- End of a drone's rotor boom: holds one lift motor, its controller and their plug. 240 a year.
- Datum, mm: x from the motor's axis toward the wing; z up from the boom's centreline.
- Joins a 32 × 22 oval boom at x 169, whose lap reaches 8 inside.
- Bonded carbon strips, 14 high × 2, at y ±12 from x 49 inward.
- Motor 46 diameter, 23 high, hangs from a 3 mm plate with its underside at z 2.5. The plate is 38 round, with a 26 wide tongue to x 46; M3 screws at x 30 and 41, y ±9.2. Motor needs cooling air through the plate.
- Controller 30 × 16 × 6, 12 high at its supply socket, on a 46 × 22 heat sink below, M2 screws 39 apart, centred at x 104. Its supply and signal leads come along the boom and end in a 15.5 × 8 plug.
- Three-pole plug pair 13.5 × 12.4 × 26 between them, parted by hand.
- Rotor: 36 N up, 0.8 N m.
- Rain, dust, −10 to 40 °C.

Rotor thrust gives 36 N × 169 mm = 6.1 N m at the joint. The two strips take that at 47 MPa, so the sintered PA12 shell can have a 1.1 mm wall. Ribs at x 46–60 and near the inner end form the strips' glue seats, fed through ports from below.

The head swells to 56 mm across round a 48 mm well, and 13.5 mm of the motor sits inside it. The thrust presses the plate against four separate seats in the roof. Air enters a 24 × 9 mm slot under the tip, passes between those seats and goes down through the motor.

The heat sink closes a pocket in the underside, with the controller inside. The plug's controller half rests against a shoulder, so the motor's half can be pushed home. The underside is open as far as x 60, where a finger can reach it.

CAD program (CadQuery, mm):

```python
"""Boom arm. One of four boom ends; the motor is sunk in its head. Its air comes in under the tip, passes between the plate's four seats and leaves through the windings."""

import math
import cadquery as cq

PLAY = 0.2  # a side, in printed sockets and sleeves
BOOM = [(-46.5, 2.5, -1, -4), (-44, 9.5, 1.5, -6.5), (-38, 17, 5, -9), (-28, 23, 8.5, -10.5), (-14, 27, 11, -11), (0, 28, 12, -11), (20, 26, 12, -11), (45, 20, 11.5, -11), (75, 16, 11, -11), (169, 16, 11, -11)]
BOOM_WALL, BOOM_FULLNESS, ARM_LENGTH = 1.1, 3, BOOM[-1][0]
SIDES = (-1, 1)


def between(rows, at):
    """The row at that station, on a smooth curve through the rows; a straight one through two."""
    k = min(max(sum(r[0] <= at for r in rows) - 1, 0), len(rows) - 2)
    a, b = rows[k], rows[k + 1]
    h = b[0] - a[0]
    t = (at - a[0]) / h

    def rate(i, j):
        spans = [(q[0] - p[0], (q[j] - p[j]) / (q[0] - p[0])) for p, q in zip(rows[max(i - 1, 0):], rows[max(i - 1, 0) + 1:i + 2])]
        (h0, s0), (h1, s1) = spans[0], spans[-1]
        return (s0 * h1 + s1 * h0) / (h0 + h1) if s0 * s1 else 0

    return (at, *((1 + 2 * t) * (1 - t) ** 2 * a[j] + t * (1 - t) ** 2 * h * rate(k, j) + t * t * (3 - 2 * t) * b[j] + t * t * (t - 1) * h * rate(k + 1, j) for j in range(1, len(a))))


def steps(a, b, count):
    return [a + (b - a) * k / (count - 1) for k in range(count)]


def block(x0, x1, y0, y1, z0, z1):
    return cq.Workplane("XY").box(x1 - x0, y1 - y0, z1 - z0, centered=False).translate((x0, y0, z0))


def oval(row, inset=0.0):
    """A boom's section."""
    x, half, top, bottom = row
    full = lambda v: math.copysign(abs(v) ** (2 / BOOM_FULLNESS), v) if abs(v) > 1e-9 else 0
    turns = [math.radians(q * 90 + a) for q in range(4) for a in (0, 11, 32, 58, 79)]
    points = [cq.Vector(x, (half - inset) * full(math.sin(t)), (top + bottom) / 2 - ((top - bottom) / 2 - inset) * full(math.cos(t))) for t in turns]
    return cq.Wire.assembleEdges([cq.Edge.makeSpline(points, periodic=True, parameters=list(range(len(points) + 1)))])


def boom_arm(inset=0.0):
    first = BOOM[0][0] if not inset else BOOM[2][0]
    stations = [first + (ARM_LENGTH + inset - first) * t ** 2 for t in steps(0, 1, 24)] if not inset else steps(first, ARM_LENGTH + inset, 18)
    return cq.Workplane(obj=cq.Solid.makeLoft([oval(between(BOOM, x), inset * (1.15 if x < 0 else 1)) for x in stations]))


LEAD_IN, GLUE_PORT = 1, 2  # on tongues and mouths; the ports are filled by the glue and painted over
STRIP_Y, STRIP_T, STRIP_Z, STRIP_START = 12, 2, (-7, 7), 49  # carbon strips on edge in the booms
ARM_RIBS = ((46, 60), (80, 83), (ARM_LENGTH - 11, ARM_LENGTH + 2))
SEAT_Z = -9.5
WIRE_WAY = (9.8, 7.5)
BOOM_LAP = (8, 8, 1.4)
LIFT = dict(d=46)
MOTOR_Z = 2.5
PLATE_D = 38
PLATE_T = 3
PLATE_TONGUE = (46, 26)
PLATE_SCREWS = [(x, s * 9.2) for x in (30, 41) for s in SIDES]  # the phase leads run between them
AIR_INLET = (-31.5, 9, 24)
SINK_X = 104
SINK_PITCH = 39
SINK = dict(size=(46, 22, 5.5))
ESC = (30, 16, 6)
PHASE_PLUG = (13.5, 12.4, 26)
PHASE_PLUG_X, PLUG_WAY, PLUG_SEAT = 66, (8, 9.5), (7, -1, -6)  # a lift motor's MT60; half width and top of its way over the sink's boss; half width of its seat, tops of the cheeks and the shoulder


def rounded(length, width, radius, z0, z1, x=0):
    """A block with round upright corners."""
    return cq.Workplane("XY", origin=(x, 0, z0)).rect(length, width).extrude(z1 - z0).edges("|Z").fillet(radius)


def insert_holes(points, d, length, deep, origin):
    """For heat-set inserts from the origin's level up, with room for the screw's tip."""
    x, y, z = origin
    return cq.Workplane("XY", origin=(x, y, z - 0.2)).pushPoints(points).circle(d / 2 + 0.5).extrude(length + deep + 0.2)


def wire_way(x0, x1, y0, y1, z0, z1):
    return block(x0, x1, y0, y1, z0, z1).edges("|X").fillet(2)


def boom_rib(x0, x1):
    return block(x0, x1, -30, 30, -20, 30).cut(wire_way(x0 - 1, x1 + 1, -WIRE_WAY[0], WIRE_WAY[0], -WIRE_WAY[1], WIRE_WAY[1]))


def boom_lap(x0, x1, more=0.0):
    """The tongues above and below the wires that reach from a boom's middle into its arms."""
    _, half, inset = BOOM_LAP
    core = cq.Solid.extrudeLinear(oval((x0, *BOOM[-1][1:]), inset - more), [], cq.Vector(x1 - x0, 0, 0))
    return cq.Workplane(obj=core).intersect(block(x0 - 1, x1 + 1, -half - more, half + more, -20, 20))


def phase_plug_seat(x0, x1):
    """Between two ribs. It holds the controller's half of the plug in line, against a shoulder, while the motor's half is pushed home"""
    (half, cheek, shoulder), end = PLUG_SEAT, PHASE_PLUG_X + PHASE_PLUG[2] / 2 + PLAY
    side = [(x0 - 2, half + LEAD_IN + 2), (x0 + LEAD_IN, half), (end, half)]
    way = (
        cq.Workplane("XY", origin=(0, 0, -WIRE_WAY[1]))
        .polyline([*side, *((x, -y) for x, y in side[::-1])])
        .close()
        .extrude(WIRE_WAY[1])
    )
    return block(x0 - 1, x1 + 1, -30, 30, -20, cheek).cut(way).cut(block(x0, x1 + 2, -half, half, shoulder, 0))


well, (tongue, width), roof, (inlet_x, *inlet) = LIFT["d"] + 2, PLATE_TONGUE, MOTOR_Z + PLATE_T, AIR_INLET
(_, mouth), (x0, x1), (half, top) = *ARM_RIBS[:2], PLUG_WAY
sink_half = SINK["size"][0] / 2

room = (
    boom_arm(BOOM_WALL)
    .cut(cq.Workplane("XY", origin=(0, 0, -20)).circle(well / 2 + 1.1).extrude(MOTOR_Z - 1 + 20))
    .cut(cq.Workplane("XY").polarArray((well / 2 + 10) / 2, 45, 360, 4).rect(well / 2 - 6, 9).extrude(20))
    .cut(block(PLATE_D / 2 + 2, tongue + 1, -width / 2 - 1.5, width / 2 + 1.5, -20, 20))
)
for ends in ARM_RIBS:
    room = room.cut(boom_rib(*ends))
room = (
    room.cut(phase_plug_seat(mouth, x0))
    .cut(block(SINK_X - sink_half - 1.5, SINK_X + sink_half + 1.5, -13, 13, SEAT_Z - 8, SEAT_Z + 1.3))
    .cut(cq.Workplane("XY", origin=(SINK_X, 0, SEAT_Z)).rarray(SINK_PITCH, 1, 2, 1).circle(3).extrude(6))
)

arm = (
    boom_arm()
    .cut(room)
    .cut(cq.Workplane("XY", origin=(0, 0, -20)).circle(well / 2).extrude(roof + 20))
    .cut(block(0, tongue + 0.3, -width / 2 - PLAY, width / 2 + PLAY, -20, roof))
    .cut(rounded(*inlet, 3, -20, -3, inlet_x))
)

strip_way = block(STRIP_START - 0.3, ARM_LENGTH + 1, STRIP_Y - STRIP_T / 2 - PLAY, STRIP_Y + STRIP_T / 2 + PLAY, STRIP_Z[0] - PLAY, STRIP_Z[1] + PLAY)
arm = (
    arm.cut(strip_way)
    .cut(strip_way.mirror("XZ"))
    .cut(boom_lap(ARM_LENGTH - BOOM_LAP[0] - 0.5, ARM_LENGTH + 1, PLAY))
    .cut(insert_holes(PLATE_SCREWS, 3, 4, 0.3, (0, 0, roof)))
)

# From below into the strips' slots: glue is pressed in until it shows at the rib's faces.
glue_ports = [(x, s * STRIP_Y) for x in (STRIP_START + 6, ARM_LENGTH - 6) for s in SIDES]
arm = arm.cut(cq.Workplane("XY", origin=(0, 0, -20)).pushPoints(glue_ports).circle(GLUE_PORT / 2).extrude(20))

arm = (
    arm.cut(block(SINK_X - sink_half - 0.3, SINK_X + sink_half + 0.3, -17, 17, SEAT_Z - 9, SEAT_Z))
    .cut(block(SINK_X - ESC[0] / 2 - 0.5, SINK_X + ESC[0] / 2 + 0.5, -ESC[1] / 2 - 0.4, ESC[1] / 2 + 0.4, SEAT_Z - 1, SEAT_Z + 2))
    .cut(insert_holes([(s * SINK_PITCH / 2, 0) for s in SIDES], 2, 4, 1, (SINK_X, 0, SEAT_Z)))
    .cut(wire_way(x0 - 1, x1 + 1, -half, half, 0, top))  # passes the controller's half of the phase plug
    .cut(rounded(mouth, 2 * WIRE_WAY[0], 1.5, -20, roof - 0.1, mouth / 2))  # a finger reaches the motor's half from below
)

result = arm
```
